Needed: 300 a year of the rail that ties the front posts of a tea cabinet together under its top. A drawer and a door close beneath it.

Datum: mid-length, front face, underside.

- Posts: 730 apart. Mortises 19.2 high, 10 wide, 21 deep; axis 15 back, 17.5 up.
- Cabinet top: rests 40 up. Its 8 mm holes, 16 deep, are at ±100 and ±300, 22.5 back.
- Upright below, at the middle: tenon 19 along the rail, 9.8 thick, 20 high, 15 back.
- Parts from behind, shoulders 45 back: divider rail at the middle, tenon 19 high, 9.8 thick, 20 long, 17.5 up; two drawer kickers at 37.5 and 345 left, tenons 19 wide, 9.8 high, 15 long, 11.5 up.
- Divider panel, 9 thick: its corner reaches 7.6 in and 7.6 up.
- Drawer stop: a 3 x 16 screw from behind, 191 left, 12 up.
- Load: 300 N down at mid-length.

The rail is a beam and a junction for the parts round it. I make it from cherry with the grain along its length, 45 deep and 40 high, planed and then CNC routed. Even without help from the upright, 300 N over 730 mm bends it about 1 mm (I = 45 x 40³ / 12).

Its end tenons are 19 x 9.8 x 20 mm, chamfered 1.5 mm to find the mortises, and sit 7.5 mm forward of centre. The upright's mortise shares that line, which keeps about 4 mm of wood between it and the divider rail's mortise coming in from behind.

The kickers get shallower mortises, 16 mm deep. A short notch at the lower back edge clears the divider panel's corner. Four 8 mm dowel holes in the upper face locate the top, and a 2.1 mm pilot takes the stop's screw. The long edges are eased 1 mm.

CAD program (OpenSCAD, mm):

```openscad
// Front head rail. The origin is at mid-length and mid-depth, on the underside: 22.5 behind the front face, with y pointing back.

$fn = 96;

FRONT = -1;
WIDTH = 800;
POST_W = 35;
POST_D = 45;
EASE = 1;
RAIL_H = 35;
HEAD_H = 40;
POST_X = (WIDTH - POST_W) / 2;
LONG_L = WIDTH - 2 * POST_W;
BAY_W = POST_X - POST_W;
BAY_X = POST_X / 2;
FIT = 0.2;
END_GAP = 1;
// blind tenons, set toward the outer face
MORTISE = 10;
TENON_W = 19;
TENON_L = 20;
TENON_Y = 7.5;
// stub tenons of the drawer kickers (the battens below), and the chamfer on every tenon
STUB_L = 15;
LEAD_IN = 1.5;
// a mortise's corners are cleared, so that all four faces of its tenon bear
CORNER_R = 2;
CORNER_IN = 1.25;
// plywood is measured over its veneers
PANEL_T = 9;
GROOVE_D = 8;
SHEET_PLAY = 0.6;
SHELF_T = 12;
BATTEN_W = 40;
BATTEN_H = RAIL_H - SHELF_T;
BATTEN_X = (BAY_W - BATTEN_W) / 2;
DOWEL_D = 8;
DOWEL_L = 30;
SCREW_L = 16;
PILOT_D = 2.1;
TOP_DOWEL_XS = [-300, -100, 100, 300];
BUTTON_UP = 12;
EPS = 0.01;

tenon_y = FRONT * TENON_Y;
inner_y = POST_D / 2;
mortise_l = TENON_W + FIT;

// A mortise's cutter, sunk from the origin along z.
module mortise(length, width, tenon_l = TENON_L) {
    translate([0, 0, -EPS])
        linear_extrude(tenon_l + END_GAP + EPS) {
            square([length, width], center = true);
            for (x = [-1, 1], y = [-1, 1])
                translate([x * (length / 2 - CORNER_IN), y * (width / 2 - CORNER_IN)])
                    circle(r = CORNER_R);
        }
}

// Places a cutter on the inner face, with its z pointing into the rail.
module on_inner_face(x, z) {
    translate([x, inner_y, z])
        rotate([90, 0, 0])
            children();
}

module rail() {
    rotate([90, 0, 90])
        linear_extrude(LONG_L, center = true)
            offset(r = EASE)
                offset(delta = -EASE)
                    translate([-POST_D / 2, 0])
                        square([POST_D, HEAD_H]);
}

// a chamfered tenon at each end
module tenons() {
    length = LONG_L + 2 * TENON_L;
    thickness = MORTISE - FIT;
    translate([0, tenon_y, RAIL_H / 2])
        hull() {
            cube([length - 2 * LEAD_IN, thickness, TENON_W], center = true);
            cube([length, thickness - 2 * LEAD_IN, TENON_W - 2 * LEAD_IN], center = true);
        }
}

module groove() {
    length = GROOVE_D + PANEL_T + 2 * END_GAP;
    width = PANEL_T + SHEET_PLAY;
    translate([0, 0, -EPS])
        linear_extrude(GROOVE_D + EPS)
            hull()
                for (side = [-1, 1])
                    translate([0, side * (length - width) / 2])
                        circle(d = width);
}

module pilot() {
    translate([0, 0, -EPS])
        cylinder(d = PILOT_D, h = SCREW_L + END_GAP + EPS);
}

module dowel_holes() {
    depth = DOWEL_L / 2 + END_GAP;
    for (x = TOP_DOWEL_XS)
        translate([x, 0, HEAD_H - depth])
            cylinder(d = DOWEL_D, h = depth + EPS);
}

difference() {
    union() {
        rail();
        tenons();
    }

    // for the upright on the lower edge, and for the divider's rail and the drawer kickers on the inner face
    on_inner_face(0, RAIL_H / 2)
        mortise(MORTISE, mortise_l);
    translate([0, tenon_y, 0])
        mortise(mortise_l, MORTISE);
    for (x = [-BAY_X - BATTEN_X, -BAY_X + BATTEN_X])
        on_inner_face(x, BATTEN_H / 2)
            mortise(mortise_l, MORTISE, STUB_L);

    on_inner_face(0, GROOVE_D / 2)
        groove();
    on_inner_face(-BAY_X, BUTTON_UP)
        pilot();
    dowel_holes();
}
```
